Port landing skid of a toy helicopter that weighs 27.5 g.
- Datum: mast axis x = y = 0, floor z = 0, nose −x, port −y; sizes in mm.
- It carries half the toy, whose centre of mass lies within 1.5 of the mast, and keeps the belly's lowest point 14 above the floor.
- It fits the belly in two upright seats, each 3.4 across with a flat floor and a 2.45 hole going on upward for at least 3:
  - x = −9.4, y = −11.2, floor of the seat at z = 18.5
  - x = 8.4, y = −10.4, floor of the seat at z = 19.9
- The toy may come down from 1 m on this skid alone: 0.27 J.
- It slides on carpet and wood as it lands.
- 200,000 a year.

A hard landing on one skid has to be taken up by bending, so I choose nylon, moulded in one piece with both struts. It gives way where a stiffer plastic could crack at the roots, but it comes back only from a light landing. Dry nylon yields at about 80 MPa, which is 95 N·mm at a 2.3 mm root. With a modulus of 2.8 GPa the two struts have then stored at most about 0.022 J, a fall of 8 cm.

The fall from 1 m brings 0.27 J, twelve times as much, so the skid as drawn misses that need: its struts stay bent, and the belly can strike the floor. Slightly thicker struts will not cure this, because the energy they store grows only with their volume. To store all of it they would need roots 8 mm thick, and the seats are 3.4 mm across.

A cushion outside the struts doesn't fit either. On a smooth floor the two struts bear about 19 N together before they yield (95 N·mm each, on arms of about 10 mm), and the 2.45 mm holes leave no room for thicker pegs. Even a cushion that pressed with the full 19 N all the way would need 13.2 mm for the other 0.25 J. The struts themselves give 2.3 mm, which makes 15.5 mm, and the belly has only 14.

I find no cure within the brief, so the need stays missed and the mould waits for the lead engineer's choice. One way is a sprung landing gear with about 28 mm of travel at 19 N, and the belly raised to suit. The other is to accept that such a fall leaves the skid bent, and to make it replaceable.

The runner is 2 mm round and lies 20.5 mm from the middle plane, well outside the seats, for a wide stance. It is straight from x = 23.8 to −23 and then turns up to a toe 4.5 mm off the floor, which rides over carpet.

The struts lean out by 29 degrees. They taper from 1.7 mm at the runner to 2.3 mm at the belly, where the bending is greatest. Each ends in a round root, 3.1 mm across, that goes into the seat.

Above the roots stand two pegs, 2.3 mm across and 3 mm long. Both are upright although the struts lean, so they enter their holes together in one straight push. Their 0.3 mm chamfers help them in, and the 0.15 mm of room takes glue.

The model, in CadQuery:

```python
"""Skid port."""

import math
import cadquery as cq

SKID_Y, SKID_D, SPLAY = 20.5, 2, 29
SKID_LINE = [(23.8, SKID_D / 2), (-23, SKID_D / 2), (-26.6, 5.5), (-30.2, 5.5)]  # x, z from heel to toe
STRUTS = [(-11, -9.4, 17.8), (16.5, 8.4, 19.2)]  # x at the skid, x and z at the belly
STRUT_D, SKID_PEG, SKID_PEG_L, SKID_SEAT = (1.7, 2.3), 2.3, 3, 0.7


def rod(start, end, d, d_end):
    """A cone between two points."""
    start = cq.Vector(start)
    way = cq.Vector(end) - start
    return cq.Solid.makeCone(d / 2, d_end / 2, way.Length, start, way)


def strut_root(strut):
    """Where a port strut meets the belly."""
    return (strut[1], -SKID_Y + (strut[2] - SKID_D / 2) * math.tan(math.radians(SPLAY)), strut[2])


def make_skid_port():
    points = [cq.Vector(x, -SKID_Y, z) for x, z in SKID_LINE]
    line = cq.Wire.makePolygon(points).fillet(2)
    skid = cq.Workplane("ZY", origin=points[0]).circle(SKID_D / 2).sweep(line)
    for end in (points[0], points[-1]):
        skid = skid.union(cq.Workplane("YZ", origin=end).sphere(SKID_D / 2))
    for strut in STRUTS:
        root = strut_root(strut)
        seat = cq.Workplane("XY", origin=root).workplane(offset=SKID_SEAT)
        peg = seat.circle(SKID_PEG / 2).extrude(SKID_PEG_L).faces(">Z").chamfer(0.3)
        foot = (
            cq.Workplane("XY", origin=root)
            .sphere(SKID_PEG / 2 + 0.4)
            .cut(seat.box(4, 4, 2, centered=(True, True, False), combine=False))
        )
        skid = skid.union(rod((strut[0], -SKID_Y, SKID_D / 2), root, *STRUT_D)).union(foot).union(peg)
    return skid


result = make_skid_port()
```
